On each side of a mobile robot a sprung bumper slides 8 mm rearward on a rod in a fixed guide block, 36 mm wide. This part ties the bumper's skin to the rod. Take the rod's axis and the block's front face as datum. The rod's shoulder ends 8 mm ahead of the face, with an M6 thread beyond, and a 12.5 mm return spring round the rod must bear on the part. The skin's inner face lies 34.8 mm outboard at 14 mm behind the datum and opens outward by 3° toward the rear; two M4 screws come through it, 15 mm above and below the axis. Two inductive sensors, 18 mm above and below the axis and 1 mm behind the face, see steel at 6 mm and must trip within half the travel. If the robot drives on against an obstacle, one side may take 300 N. 200 a year, indoors.

The sensors need steel in front of them, so a bent bracket of 3 mm S235 can be link, target and end stop at once. Its web stands 8 mm ahead of the block and lands on it at full travel. The sensors then start 9 mm from the web and trip at 6, after 3 mm. A web 56 mm high covers both of them.

One flange, bent to 87°, follows the skin's 3° and carries two pressed-in M4 nuts, since nobody can reach behind it once the bumper is on. The rod's hole is 6.2 mm, close on the M6 thread, so the shoulder has a full seat.

At 300 N the flange pulls about 15 mm outside the block's edge: 4,500 N mm over 84 mm³ is 54 MPa. The bracket is symmetrical about the rod's height, so turned over it serves the other side. It is laser cut, bent and powder coated.

The model, in CadQuery:

```python
"""Bumper bracket.

The origin lies on the rod's axis, on the web's rear face: 8 mm ahead of the guide block's front face with the bumper at rest. x points outboard, y to the rear and z up.
"""

import math
import cadquery as cq

WALL = 3  # of all formed covers
DRAFT = 3  # degrees, on the covers' flanks
BASE_HALF = 258
FRONT_SEAM = 130
THIN, SHEET, PLATE = 2, 3, 4  # sheet thicknesses
BEND_R = {THIN: 2, SHEET: 4, PLATE: 5}
BUMPER_TRAVEL = 8
GUIDE_X, GUIDE_Y, GUIDE_Z = 218, -186, 148  # the guide block's front face at its bore
GUIDE_W = 36
CLINCH = {3: 4.2, 4: 5.4, 5: 6.4, 6: 8.7}


def sin(degrees):
    return math.sin(math.radians(degrees))


def cos(degrees):
    return math.cos(math.radians(degrees))


def tan(degrees):
    return math.tan(math.radians(degrees))


def base_flank(y, z, seam, depth=0):
    """A point on the right drafted flank of a front or rear cover of the platform, and the way it faces."""
    way = cq.Vector(cos(DRAFT), math.copysign(sin(DRAFT), y), 0)
    return cq.Vector(BASE_HALF - (abs(y) - seam) * tan(DRAFT), y, z) - way * depth, way


def flange(corner, wide, high, t, angle=90, tongue=1):
    """A flange bent from x toward y. corner: the middle of the line where its outer face meets that of the sheet; high: its length from there."""
    r = BEND_R[t]
    back = (r + t) * tan(angle / 2)

    def on_bend(radius, a, on=0):
        return (radius * sin(a) + on * cos(a) - back, r + t - radius * cos(a) + on * sin(a))

    return (
        cq.Workplane("XY", origin=corner)
        .moveTo(*on_bend(r, 0, -tongue))
        .lineTo(*on_bend(r, 0))
        .threePointArc(on_bend(r, angle / 2), on_bend(r, angle))
        .lineTo(*on_bend(r, angle, high - back))
        .lineTo(*on_bend(r + t, angle, high - back))
        .lineTo(*on_bend(r + t, angle))
        .threePointArc(on_bend(r + t, angle / 2), on_bend(r + t, 0))
        .lineTo(*on_bend(r + t, 0, -tongue))
        .close()
        .extrude(wide / 2, both=True)
    )


point, way = base_flank(GUIDE_Y + 14, GUIDE_Z, FRONT_SEAM, WALL)
screws = point - cq.Vector(GUIDE_X, GUIDE_Y - BUMPER_TRAVEL, GUIDE_Z)  # midway between the two
corner = screws.x - (screws.y + SHEET) * tan(DRAFT)

web = (
    cq.Workplane("XZ", origin=(-GUIDE_W / 2, 0, 0))
    .box(corner + GUIDE_W / 2 - 8, 56, SHEET, centered=(False, True, False))
    .edges("|Y")
    .fillet(2)
)
rod_hole = cq.Workplane("XZ", origin=(0, 1, 0)).circle(6.2 / 2).extrude(SHEET + 2)  # close, for the rod's shoulder
screw_holes = (
    cq.Workplane(cq.Plane(origin=screws + way, xDir=(0, 0, 1), normal=way))
    .pushPoints([(-15, 0), (15, 0)])
    .circle(CLINCH[4] / 2)
    .extrude(-(SHEET + 2))
)

bracket = (
    web.union(flange((corner, -SHEET, 0), 50, 36, SHEET, 90 - DRAFT, tongue=4))
    .cut(rod_hole)
    .cut(screw_holes)
)

result = bracket
```
